One plate is chassis and wiring of a small indoor two-motor robot. Datum: middle of tail edge, top face; x forward, y left, mm.

- Motors, 18.6 along x, 9.4 thick, steel edges rounded 0.6, pass through mid-thickness at (73.5, ±12.35), tilted 45°, shafts down and outward.
- Roller, 6.5 diameter, 10 long: axis x 2.5, z −2.7; 0.8 axle wires rise at y ±8.3.
- Cell holder, 53×24: M3 screw at (36.5, 0).
- Switch pins, 1×0.7: x 6.5, 9.5, 12.5; y 14.
- 0.6 wires: (8, ±8.4), (79.3, 0), (84.1, 0), (65.4, ±1.5).
- Trimmers, 1.1 pins, 5×2.5 triangle: front pair centred (89.8, ±7.4).
- Sensors (92.4, ±23.2), lamps (87.8, ±18.6): 0.5 leads, 2.54 pitch, each pair of holes facing 45° outward.
- Six resistors (10.16 pitch, 0.6 leads), four transistors (5.08×2.54 triangle, 0.5 leads): place freely.
- 15 N down at x 35; supports at x 2.5 and 73.5.
- Room: 120×70.
- 20,000 a year.

The plate must carry copper and load together, so it is FR4, 1.6 mm thick, etched, drilled and routed. 15 N at x 35 puts about 8 N on the tail support and 16 MPa in the section beside the screw hole, so no ribs or frame are needed.

The motor windows do the most work. At 45° a 9.4 mm motor takes 9.4/sin 45° + 1.6 = 14.9 mm, so each window is 15 mm wide and its edges stop the motor from leaning further. Its length is 18.8 mm, 0.1 mm clear at each end. A web of 9.7 mm stays between them.

The tail notch is 11.8 × 6 mm. It leaves the roller 0.9 mm at each end and about 0.4 mm in front. Round lobes of 9 mm radius carry the sensors and lamps at the nose and set the 60 mm width; the sides draw in at the holder.

Holes are 0.8 mm for fine leads, 1.0 for axle wires, 1.3 for flat pins (a 1 × 0.7 pin is 1.22 across its corners) and 3.2 for the screw. Inside corners of notch and windows have the router's 0.5 mm radius.

The part in CadQuery (millimetres):

```python
"""Board. The bare board, underside at z = 0."""

import cadquery as cq

LEFT, RIGHT = 1, -1
SIDES = (LEFT, RIGHT)
BOARD_L, BOARD_W = 100, 60
BOARD_T = 1.6
FLANK = [(0, 24.3, 8), (13.2, 24.3, 17), (27.6, 16.6, 14), (46, 24.7, 70), (66, 28.5, 110)]  # corners: x, y, radius
NOSE_X, LOBE_R = 94.7, 9
NOTCH_L, NOTCH_W = 6, 11.8
WINDOW_X, WINDOW_L = 73.5, 18.8  # 0.1 of play at each of the motor's arms
WINDOW_W, WEB_W = 15, 9.7  # the tilted motor takes 14.9: both edges bear on it and stop its tilt within half a degree
WINDOW_Y = (WEB_W + WINDOW_W) / 2
ROUTER_R = 0.5  # inside corners
SCREW_HOLE, FINE_HOLE, WIRE_HOLE, TAG_HOLE = 3.2, 0.8, 1.0, 1.3
BASE_RESISTOR = (50.5, 18.6, 45)
SENSOR_RESISTOR = (65.7, 23.6, 0)
LED_RESISTOR = (79.2, 23.6, 0)
NPN_AT = (39.8, 14.8, 90)
PNP_AT = (57.5, 17.6, 0)
LED_AT = (87.8, 18.6, 45)
SENSOR_AT = (92.4, 23.2, 45)
TRIMMER_AT = (89.8, 7.4, 0)
SWITCH_AT = (9.5, 14)
SUPPLY_PAD = (8, 8.4)
REAR_MOTOR_PAD = (65.4, 1.5)
FRONT_MOTOR_PAD_X = {LEFT: 79.3, RIGHT: 84.1}
GRID = 2.54
RESISTOR_PITCH = 4 * GRID
TRIMMER_PITCH = 5
SWITCH_PITCH = 3
HOLDER_X = 36.5
ROLLER_X = 2.5
AXLE_Y = 8.3


def spot(at, side):
    """A part's place on the deck, on the left or mirrored to the right."""
    x, y, heading = at
    return cq.Location((x, side * y, 0), (0, 0, 1), side * heading)


def point(place, x=0, y=0):
    return (place * cq.Location((x, y, 0))).toTuple()[0]


RESISTOR_PINS = [(-RESISTOR_PITCH / 2, 0), (RESISTOR_PITCH / 2, 0)]
TO92_PINS = [(0, GRID), (GRID, 0), (0, -GRID)]  # collector, base, emitter
LAMP_PINS = [(0, GRID / 2), (0, -GRID / 2)]
TRIMMER_PINS = [(0, -TRIMMER_PITCH / 2), (-TRIMMER_PITCH / 2, 0), (0, TRIMMER_PITCH / 2)]  # anticlockwise end, wiper, clockwise end, seen from the spindle
SWITCH_PINS = [(k * SWITCH_PITCH, 0) for k in (-1, 0, 1)]


def motor_pads(side):
    """The front and the rear pad of a motor's links."""
    return [(FRONT_MOTOR_PAD_X[side], 0), (REAR_MOTOR_PAD[0], side * REAR_MOTOR_PAD[1])]


def footprints():
    """Each part's place, pins and drill. Channel 1 lies on the right and drives the left motor M1."""
    parts = {
        "SW1": (cq.Location((*SWITCH_AT, 0)), SWITCH_PINS, TAG_HOLE),
        "J1": (cq.Location((SUPPLY_PAD[0], 0, 0)), [(0, side * SUPPLY_PAD[1]) for side in SIDES], FINE_HOLE),
        "H1": (cq.Location((ROLLER_X, 0, 0)), [(0, side * AXLE_Y) for side in SIDES], WIRE_HOLE),
    }
    for k, side in enumerate((RIGHT, LEFT)):
        for n, at in enumerate((SENSOR_RESISTOR, BASE_RESISTOR, LED_RESISTOR), 1):
            parts[f"R{3 * k + n}"] = (spot(at, side), RESISTOR_PINS, FINE_HOLE)
        parts[f"Q{2 * k + 1}"] = (spot(NPN_AT, side), TO92_PINS, FINE_HOLE)
        parts[f"Q{2 * k + 2}"] = (spot(PNP_AT, side), TO92_PINS, FINE_HOLE)
        parts[f"Q{k + 5}"] = (spot(SENSOR_AT, side), LAMP_PINS[::side], FINE_HOLE)
        parts[f"D{k + 1}"] = (spot(LED_AT, side), LAMP_PINS[::-side], FINE_HOLE)
        parts[f"RV{k + 1}"] = (spot(TRIMMER_AT, side), TRIMMER_PINS, TAG_HOLE)
        parts[f"M{k + 1}"] = (cq.Location((WINDOW_X, 0, 0)), [(x - WINDOW_X, y) for x, y in motor_pads(-side)], FINE_HOLE)
    return parts


lobe = (BOARD_L - LOBE_R, BOARD_W / 2 - LOBE_R)
board = (
    cq.Workplane("XY")
    .polyline([(0, 0), (NOSE_X, 0), (NOSE_X, lobe[1]), (lobe[0], FLANK[-1][1]), *[c[:2] for c in FLANK[::-1]]])
    .close()
    .extrude(BOARD_T)
)
for x, y, radius in FLANK:
    corner = cq.selectors.NearestToPointSelector((x, y, BOARD_T / 2))
    board = board.edges("|Z").edges(corner).fillet(radius)

board = (
    board.union(cq.Workplane("XY").center(*lobe).circle(LOBE_R).extrude(BOARD_T))
    .edges("|Z")
    .filter(lambda e: lobe[0] - LOBE_R < e.Center().x < BOARD_L - 1 and e.Center().y > 1)
    .fillet(2 * ROUTER_R)
    .mirror("XZ", union=True)
)

notch = cq.Workplane("XY").rect(2 * NOTCH_L, NOTCH_W).extrude(BOARD_T).edges("|Z").fillet(ROUTER_R)
window = cq.Workplane("XY").rect(WINDOW_L, WINDOW_W).extrude(BOARD_T).edges("|Z").fillet(ROUTER_R)
board = board.cut(notch)
for side in SIDES:
    board = board.cut(window.translate((WINDOW_X, side * WINDOW_Y, 0)))

board = board.cut(cq.Workplane("XY").center(HOLDER_X, 0).circle(SCREW_HOLE / 2).extrude(BOARD_T))
for place, pins, drill in footprints().values():
    holes = cq.Workplane("XY").pushPoints([point(place, *pin) for pin in pins]).circle(drill / 2).extrude(BOARD_T)
    board = board.cut(holes)

result = board
```
